A ball knob of phenolic resin, 31 mm across, is moulded round this part, which joins it to the steel rod of a valve handle. Positions are from the ball's centre along the rod.

- Rod: M8 x 1.25, 12 mm long including a 2.5 mm relief, behind a 10 mm shoulder that comes to rest 14 mm below the centre.
- The ball has a flat underside 13 mm below the centre. The rod must tighten against this part, never against the resin.
- In the mould, a pin in the thread holds this part in place; resin under pressure must not reach the thread.
- Loads: 24 N pull in normal use, 87 N sideways at the centre, and the twist of screwing the knob on.
- It must neither turn nor pull out of the resin.
- 5,000 a year.

Brass C360 turns, taps and knurls quickly, so the whole piece comes off one bar in one chucking.

It is 12 mm across and 21 mm long. Its mouth lies 14 mm below the centre, 1 mm proud of the ball's flat, so the rod's shoulder tightens on brass.

The hole is blind, with about 2.3 mm of metal left beyond the drill point, and resin cannot get in from that end. The thread is 15 mm deep for a 12 mm rod end, so the shoulder always seats first; the drill goes on to 17.5 mm to give the tap room.

A waist 10.5 mm across and 3 mm wide fills with resin and takes the pull. Knurling on both sides of it takes the twist. The waist still leaves 1.25 mm of brass outside the thread.

The part in CadQuery (millimetres):

```python
"""Knob insert. Along Z from the ball's centre; knurled on both sides of its waist."""

from math import radians, tan
import cadquery as cq

EDGE = 0.3
DRILL_POINT = 140
THREAD_D = 8
INSERT_D, INSERT_LENGTH, INSERT_MOUTH = 12, 21, 14
INSERT_WAIST, WAIST_WIDTH = 10.5, 3
TAP_DEPTH, TAP_DRILL, TAP_DRILL_DEPTH = 15, 6.8, 17.5


def drill_cone(d):
    """Height of the cone that a drill leaves."""
    return d / 2 / tan(radians(DRILL_POINT / 2))


insert = (
    cq.Workplane("XZ", origin=(0, 0, -INSERT_MOUTH))
    .polyline([
        (THREAD_D / 2, 0),
        (INSERT_D / 2 - EDGE, 0),
        (INSERT_D / 2, EDGE),
        (INSERT_D / 2, (INSERT_LENGTH - WAIST_WIDTH) / 2),
        (INSERT_WAIST / 2, (INSERT_LENGTH - WAIST_WIDTH) / 2),
        (INSERT_WAIST / 2, (INSERT_LENGTH + WAIST_WIDTH) / 2),
        (INSERT_D / 2, (INSERT_LENGTH + WAIST_WIDTH) / 2),
        (INSERT_D / 2, INSERT_LENGTH),
        (0, INSERT_LENGTH),
        (0, TAP_DRILL_DEPTH + drill_cone(TAP_DRILL)),
        (TAP_DRILL / 2, TAP_DRILL_DEPTH),
        (TAP_DRILL / 2, TAP_DEPTH),
        (THREAD_D / 2, TAP_DEPTH),
    ])
    .close()
    .revolve(360, (0, 0, 0), (0, 1, 0))
)

result = insert
```
